A wheel hub turns at 54 rpm on a fixed stainless axle of 29.9 mm, and each end of the hub needs a bearing that survives sand, salt water and 2.6 kN. The hub's bore is 36 mm, 36 mm deep from its end face. Beyond that face there are 11 mm to a fixed stop on the axle, which also takes the end thrust. A 30 × 40 × 7 mm lip seal has to sit at the outer end, and grease comes from inside the hub. Forty a year are needed.

Acetal runs well on stainless steel, doesn't corrode, and is quick to turn from rod at this number. Over a length of 35 mm the pressure is 2,600 / (30 × 35) = 2.5 MPa, which is modest at under 0.1 m/s with grease.

The outside is 36.1 mm for a press fit in the hub. Pressing closes the bore by about 0.1 mm, so it is turned to 30.2 mm and ends with about 0.2 mm of running clearance.

The flange is 46 mm across and 10.5 mm thick. It holds the seal in a 40 mm seat, 7.5 mm deep, and takes the end thrust. With only 0.5 mm left to the fixed stop, the bush can't creep out of the hub.

The part in CadQuery (millimetres):

```python
"""Idler bush. Its bore closes 0.1 as it is pressed in. Its flange holds the seal, and is trapped, so that it cannot creep out."""

import cadquery as cq

LEAD = 0.5  # lead-in of bores, spigots and shaft ends
AXLE_D = 30
BUSH_D = 36
BUSH_L = 35
BUSH_FLANGE = (46, 10.5)
IDLER_SEAL = (40, 7)

flange_d, flange_t = BUSH_FLANGE
spigot = (
    cq.Workplane("XY")
    .circle((BUSH_D + 0.1) / 2)
    .extrude(-BUSH_L)
    .faces("<Z").edges().chamfer(LEAD)
)
bush = (
    cq.Workplane("XY")
    .circle(flange_d / 2)
    .extrude(flange_t)
    .edges("%CIRCLE").chamfer(LEAD)
    .union(spigot)
    # axle bore and seal seat
    .faces(">Z").workplane(origin=(0, 0, 0))
    .cboreHole(AXLE_D + 0.2, IDLER_SEAL[0], IDLER_SEAL[1] + 0.5)
)
# both ends of the bore, then the mouth of the seal seat
bush = bush.edges(cq.selectors.RadiusNthSelector(0)).chamfer(LEAD)
bush = bush.faces(">Z").edges(cq.selectors.RadiusNthSelector(0)).chamfer(LEAD)

result = bush
```
